Two monitors on a shelf hang from a ceiling trolley by a vertical steel column. Staff turn them by hand through ±60°, and they must stay where they are left. The column's weight rests on the trolley through the piece to be designed.

- Column: 60 mm diameter, through a 64 mm hole in the trolley's steel plate.
- Above the plate, a steel collar 96 mm across is fixed to the column and turns with it.
- Hanging weight: about 90 kg.
- Four screw heads stand 8 mm above the plate, the nearest point of each 61 mm from the axis.
- A lug on the collar sweeps over those heads. Its underside is 7 mm above the collar's.
- No grease: it would drip on the sterile field.
- Steel must not rub on painted steel.
- 60 a year.

This is a bearing that should drag a little. Acetal runs dry at a friction of about 0.2 and keeps the steel collar off the paint.

The ring matches the collar at 96 mm, well inside the screw heads. Its 60.6 mm bore centres it loosely on the column. It bears on the plate from 64 to 96 mm, 4,020 mm², so 880 N gives only 0.22 MPa.

The drag is 880 × 0.2 × 0.040 = 7 N m. At the end of a shelf 950 mm long that is a push of 15 N: easy by hand, yet enough to keep the monitors from drifting.

Thickness has a second job. The lug would foul the screw heads by 1 mm if the collar sat on the plate. With 3 mm of acetal it passes 2 mm above them.

A flat ring is laser-cut from sheet and needs neither tool nor finish. The collar's weight keeps it in place.

The model, in OpenSCAD:

```openscad
// Friction washer.

$fn = 192;

COLUMN_D = 60;
COLLAR_D = 96;
WASHER_T = 3;
d = COLLAR_D;
bore = COLUMN_D + 0.6;
thick = WASHER_T;

module ring() {
    linear_extrude(height = thick)
        difference() {
            circle(d = d);
            circle(d = bore);
        }
}

ring();
```
